This part stops the base swing of a robot arm, at 1,000 a year. Distances are from the vertical swing axis, heights from the mounting floor. It sits in a radial slot in the base, 32 mm wide, with its floor at 148 mm, its top at 183 mm and its inner end wall at 96 mm; that wall has two M8 threads 16 mm apart, 171 mm high. On each flank it carries a rubber buffer, 36 × 26 mm, centred at 170 mm and 229 mm high, on two M5 screws 18 mm apart radially. A turning lug pushes either buffer sideways with up to 14.4 kN. Turning parts fill the space within 100 mm of the axis above 185 mm, within 125 mm above 194 mm, within 127 mm above 243 mm, and everything above 252 mm. A 3 mm key laid radially on its top marks the zero position.

The buffers sit outside and above the slot, so the block is a crank: a leg in the slot, a neck leaning outward and a nose between the buffers. Its side view is one outline, milled from 42CrMo4 and 31.8 mm wide, which leaves 0.1 mm of play on each side. The slot's walls take the side load; two M8 screws through the 53 mm leg only hold it in.

The neck is narrowest at about 27 mm. The force acts 52 mm away, so bending is 14,400 × 52 / (27 × 31.8² / 6) = about 165 MPa. I expect some 300 MPa at the 9 mm fillets. Hardened and tempered to 32 HRC, the steel yields at about 800 MPa.

The heel stands 128 mm from the axis and the top 249 mm high, each 3 mm clear of the turning parts. The gap is smaller lower down: 1 mm at the fillet at the heel's foot, and 2.3 mm over the leg's inner end. Both flanks are tapped M5, 9 mm deep. A groove 3 mm wide and 1.5 mm deep on top takes the zero key.

CAD program (CadQuery, mm):

```python
"""Stop block. Its neck is 27 by 32 at its narrowest. The drive's peak torque, 14.4 kN on a buffer, stresses it to 300 MPa; it yields at 800."""

import math
import cadquery as cq

PITCH = {3: 0.5, 4: 0.7, 5: 0.8, 6: 1, 8: 1.25, 10: 1.5, 12: 1.75}
CLEAR = {3: 3.4, 4: 4.5, 5: 5.5, 6: 6.6, 8: 9, 10: 11, 12: 13.5}
DRILL_POINT = 140
NOTCH = 3
STOP_X, STOP_HALF, STOP_Z = (-190, -128), 16, (208, 249)
STOP_LEG, STOP_LEG_Z, STOP_SCREW_Z, STOP_BUFFER = (-149, -96), (148, 181), 171, (-170, 229)
STOP_NECK = 25
STOP_PLAY = 0.1
BUFFER_SCREWS = 18
TABLE_SEAT = 243


def tapped(size, thread):
    """Tapped holes, drilled three pitches deeper than their thread."""
    r = (size - PITCH[size]) / 2
    deep = thread + 3 * PITCH[size]
    tip = deep + r / math.tan(math.radians(DRILL_POINT / 2))
    return (
        cq.Workplane("XY")
        .polyline([(0, 0), (size / 2, 0), (size / 2, -thread), (r, -thread), (r, -deep), (0, -tip)])
        .close()
        .revolve(360, (0, 0), (0, 1))
    )


STOP_SPOTS = [(side * STOP_HALF / 2, STOP_SCREW_Z) for side in (-1, 1)]

(nose, heel), (back, toe) = STOP_X, STOP_LEG
low, high = STOP_LEG_Z
stop_outline = [
    (nose, STOP_Z[0]), (back - STOP_NECK, STOP_Z[0]), (back, high), (back, low + 14), (back + 14, low), (toe, low), (toe, high), (heel, high + 12),
    (heel, TABLE_SEAT - 6), (heel - 8, STOP_Z[1]), (nose, STOP_Z[1]),
]
rounded = [(back - STOP_NECK, STOP_Z[0]), (back, high), (heel, high + 12)]

BUFFER_1_SPOTS = [(STOP_BUFFER[0] + side * BUFFER_SCREWS / 2, STOP_BUFFER[1]) for side in (-1, 1)]

block = (
    cq.Workplane("XZ")
    .polyline(stop_outline)
    .close()
    .extrude(STOP_HALF - STOP_PLAY, both=True)
    .edges("|Y")
    .filter(lambda e: (round(e.Center().x), round(e.Center().z)) in rounded)
    .fillet(9)
)

# buffer screws
for x, z in BUFFER_1_SPOTS:
    screw = tapped(5, 9).translate((x, STOP_HALF - STOP_PLAY, z))
    block = block.cut(screw).cut(screw.mirror("XZ"))

# zero mark
mark = (STOP_X[1] - 30, STOP_X[1] + 4)
block = block.cut(
    cq.Workplane("XY", origin=(sum(mark) / 2, 0, STOP_Z[1]))
    .slot2D(mark[1] - mark[0] + NOTCH, NOTCH)
    .extrude(-NOTCH / 2)
)

# block screws
block = block.cut(
    cq.Workplane("YZ", origin=(STOP_LEG[0], 0, 0))
    .pushPoints(STOP_SPOTS)
    .circle(CLEAR[8] / 2)
    .extrude(STOP_LEG[1] - STOP_LEG[0] + 1)
)

result = block
```
